Design the slide that holds a mower's cutter motor and sets the cutting height over 41 mm of travel. Heights count from the blades; x and y from the motor's axis, y to the rear.

- Motor: 42 mm diameter, 64 mm long, standing on z 27; 16 mm pilot, four M3 screws on radius 14.5, a 35 × 1.5 O-ring under it.
- Guard tray: bolts on from below at z 24, with four 3.5 mm screws on radius 26.5.
- Bellows: its 63.8 mm cuff grips the outside from z 24.5 to 34.5. With the slide at its lowest, the ring that clamps the bellows' upper end reaches z 101, and the ring's six screw heads, on radius 51, reach z 104.
- Guides: two 8 mm steel rods at x ±44, y −60. End stops meet the slide round them at z 81 and 123.
- Drive: a turning sleeve at y −80 with a helical lip, radius 28 to 33, 3 mm thick, 50 mm lead, left-handed. Its upper face runs in across the end of the sleeve's wall to radius 24.8, inside which the sleeve is hollow, and passes z 107.7 on the motor's side. It must move the slide both ways.

About 9 N hangs on it; a blocked slide can see 380 N from the lip. Wet below. 20,000 a year.

The guides need a bore that keeps its size in the wet, so the material is PBT-GF30, injection moulded in one piece.

A cup surrounds the motor and keeps water out. Its inside, about 59 mm at the floor, follows from the tray's screw posts: on radius 26.5 and 8.6 mm thick, they clear the motor by 1.2 mm. 

A 3 mm plate links the cup to two guide sleeves that fill the 42 mm between the stops. With the weight 60 mm away, they jam only above a friction of 42 / (2 × 60) = 0.35. Their bores are drilled to 8.35 mm.

A finger rides on the lip and a toe runs under it with 0.3 mm play, so the lip drives both ways. They stand 15 degrees apart round the sleeve, which lets a two-plate mould form both. At 380 N the finger sees 380 × 11 / 51 = 82 MPa; PBT-GF30 bears about 130. A toe as narrow as the finger, 4.4 mm, would see 380 × 5.4 / 10 = 205, and an 8 × 3.6 mm post to hang it from about 170: the toe would break if the slide jams on its way down. The bellows' clamp ring comes within 1 mm of the toe, so the toe gains width and not height: it is 10 mm wide, toward the side where the lip rises. The lip slopes, so it bears only on the toe's round edge next to the finger, and about 7 mm of the width carries: 380 × 5.4 / 21 = 98 MPa. The post is 12 mm wide and 5 mm thick. It sees 380 × 7.9 / 50 = 60 in bending, and about 75 with the pull and the load's place off its middle. The 3 mm plate behind the post would see 380 × 10.4 / 18 = 220 alone, so a rib 4 mm thick runs over it from the post to the cup, up to z 121. With the cup 24 mm from the load, the rib sees 380 × 24 / 131 = 70 MPa. On the cup's rim it runs into the rib of the guide at x 44, which holds its end.

The part in CadQuery (millimetres):

```python
"""Carrier."""

import math
import cadquery as cq

DRAFT = 1  # degrees
PIN_DRAFT = 0.6
ROOT_R = 0.7  # at the roots of ribs and posts
CUTTER_Y = -120
CUT_HEIGHT = 35
CUT_STEP = 5
DIAL_Y, DIAL_STEP = -200, 36
LEAD = 360 / DIAL_STEP * CUT_STEP
CAM_R = 28
LIP_R, LIP_T, TOE_ANGLE, TOE_PLAY = 33, 3, 75, 0.3  # the ramp's lip runs between the carrier's finger and toe, so it drives both up and down
TOE_WIDTH = 10  # from the edge next to the finger toward the side where the lip rises
ROD_AT = (44, -180)
ROD_D = 8
ROD_PLAY = 0.35
CUP_R, CUP_Z, CUP_TOP, CUP_FLOOR = 33, 24, 110, 3
SLEEVE_D, SLEEVE_Z, SLEEVE_TOP, FINGER_Z, FINGER_R, FINGER_SPAN = 14, 81, 123, 110, 2.2, (31, 58)
TRAY_SCREW_R, MOTOR_SCREW_R = 26.5, 14.5
MOTOR_GROOVE = (17.3, 19.3, 1.15)
PILOT = {2.9: 2.3, 3.5: 2.8, 4.2: 3.3}


def tan(degrees):
    return math.tan(math.radians(degrees))


def polar(radius, degrees, centre=(0, 0)):
    return centre[0] + radius * math.cos(math.radians(degrees)), centre[1] + radius * math.sin(math.radians(degrees))


def peg(at, d, z0, z1, draft=PIN_DRAFT):
    """A boss or a core pin, of diameter d at z0, that narrows toward z1."""
    return (
        cq.Workplane("XZ")
        .polyline([(0, z0), (d / 2, z0), (d / 2 - abs(z1 - z0) * tan(draft), z1), (0, z1)])
        .close()
        .revolve(360, (0, 0, 0), (0, 1, 0))
        .translate((at[0], at[1], 0))
    )


def pilot(at, size, z0, z1):
    """The hole for a thread-forming screw, with its mouth at z0."""
    return peg(at, PILOT[size] + 0.15, z0, z1)


def ramp_height(angle):
    """The cam's ramp, which lies under the carrier's finger at 90 degrees."""
    return CUT_HEIGHT + FINGER_Z - stand_off(CAM_R - 3.2) + (90 - angle) * LEAD / 360


def stand_off(r):
    """How far the middle of the finger or toe stands over or under the ramp that it touches at that radius."""
    return FINGER_R * math.hypot(1, LEAD / (2 * math.pi * r))


def tray_screws():
    return [polar(TRAY_SCREW_R, angle) for angle in range(45, 360, 90)]


def finger(z, back, start, end):
    """A bar toward the nose, with a round side about the height z and a flat back. It narrows upward."""
    half = FINGER_R + (z - back) * tan(DRAFT)
    return (
        cq.Workplane("XZ", origin=(0, -start, 0))
        .moveTo(FINGER_R, z)
        .threePointArc((0, z + math.copysign(FINGER_R, z - back)), (-FINGER_R, z))
        .lineTo(-half, back)
        .lineTo(half, back)
        .close()
        .extrude(end - start)
    )


def toe_bar(z, start, end):
    """The toe, drawn toward the nose: level on top, with a round edge about the height z on which the lip bears. It narrows upward."""
    low, high, far, lean = z - FINGER_R, z + FINGER_R, FINGER_R - TOE_WIDTH, FINGER_R * tan(DRAFT)
    return (
        cq.Workplane("XZ", origin=(0, -start, 0))
        .moveTo(FINGER_R, z)
        .threePointArc(polar(FINGER_R, 45, (0, z)), (0, high))
        .lineTo(far + 2 * lean, high)
        .lineTo(far, low)
        .lineTo(FINGER_R + lean, low)
        .close()
        .extrude(end - start)
    )


x, y = ROD_AT[0], ROD_AT[1] - CUTTER_Y
rods = [(x, y), (-x, y)]
cam, deck_z = (0, DIAL_Y - CUTTER_Y), CUP_TOP - 3

room = peg((0, 0), 2 * CUP_R - 5.1, SLEEVE_TOP, CUP_Z + CUP_FLOOR).faces("<Z").edges().fillet(CUP_FLOOR / 2)
for at in tray_screws():
    room = room.cut(peg(at, 8.6, CUP_Z, CUP_Z + 16))

# plate, cup and rod sleeves
outline = [(x + 9, y - 9), (x + 9, y + 8), (30, 4), (-30, 4), (-x - 9, y + 8), (-x - 9, y - 9)]
plate = cq.Sketch().polygon([*outline, outline[0]]).vertices().fillet(6)
carrier = (
    cq.Workplane("XY", origin=(0, 0, CUP_TOP))
    .placeSketch(plate)
    .extrude(deck_z - CUP_TOP, taper=DRAFT)
    .cut(peg(cam, 2 * LIP_R + 6, deck_z - 1, CUP_TOP + 1, DRAFT))
    .union(peg((0, 0), 2 * CUP_R, CUP_TOP, CUP_Z))
)
for at in rods:
    for z in (SLEEVE_Z, SLEEVE_TOP):
        carrier = carrier.union(peg(at, SLEEVE_D, deck_z + 1, z))

# webs from the cup to the sleeves
web = (
    cq.Workplane("XY", origin=(0, -50, CUP_TOP - 1))
    .rect(2.4, 40)
    .extrude(SLEEVE_TOP - 1 - CUP_TOP, taper=DRAFT)
    .rotate((0, 0, 0), (0, 0, 1), math.degrees(math.atan2(x, -y)))
)
carrier = carrier.union(web).union(web.mirror("YZ"))

# roots of the webs, sleeves and cup on both sides of the plate
top = carrier.faces("|Z").filter(lambda f: abs(f.Center().z - CUP_TOP) < 0.01)
underside = carrier.faces("|Z").filter(lambda f: abs(f.Center().z - deck_z) < 0.01)
roots = [edge for face in top.vals() + underside.vals() for wire in face.innerWires() for edge in wire.Edges()]
roots += underside.edges("%CIRCLE").filter(lambda e: abs(e.radius() - CUP_R) < 0.1).vals()
carrier = carrier.newObject(roots).fillet(ROOT_R)

# finger and toe
carrier = carrier.union(finger(FINGER_Z, FINGER_Z + 7, *FINGER_SPAN))
toe_z = ramp_height(TOE_ANGLE) - CUT_HEIGHT - LIP_T - TOE_PLAY - stand_off(CAM_R + 1)
heel = (
    cq.Workplane("XY", origin=(-2, -LIP_R - 3.9, toe_z - FINGER_R))
    .rect(12, 5)
    .workplane(offset=CUP_TOP - toe_z + FINGER_R)
    .center(0, -0.2)
    .rect(12.3, 5)
    .loft(ruled=True)
)
# from the heel over the plate to the cup, where it ends in the guide's web
rib = (
    cq.Workplane("XY", origin=(-2, -LIP_R - 13.7, CUP_TOP - 1))
    .rect(4, 23.2)
    .extrude(SLEEVE_TOP - 1 - CUP_TOP, taper=DRAFT)
)
toe = toe_bar(toe_z, CAM_R + 1, LIP_R + 4).union(heel).union(rib)
carrier = carrier.union(toe.rotate((0, 0, 0), (0, 0, 1), TOE_ANGLE + 90).translate((*cam, 0)))

# room for the motor, rod bores and screw holes
inner, outer, deep = MOTOR_GROOVE
carrier = (
    carrier.cut(room)
    .cut(
        cq.Workplane("XY", origin=(0, 0, SLEEVE_Z))
        .pushPoints(rods)
        .circle((ROD_D + ROD_PLAY) / 2)
        .extrude(SLEEVE_TOP - SLEEVE_Z)
    )
    .cut(
        cq.Workplane("XY", origin=(0, 0, CUP_Z + CUP_FLOOR - deep))
        .circle(outer)
        .circle(inner)
        .extrude(deep + 1)
    )
    .cut(cq.Workplane("XY", origin=(0, 0, 20)).circle(16.2 / 2).extrude(10))
    .cut(
        cq.Workplane("XY", origin=(0, 0, 20))
        .polarArray(MOTOR_SCREW_R, 0, 360, 4)
        .circle(3.4 / 2)
        .extrude(10)
    )
)
for at in tray_screws():
    carrier = carrier.cut(pilot(at, 3.5, CUP_Z, CUP_Z + 14))

result = carrier
```
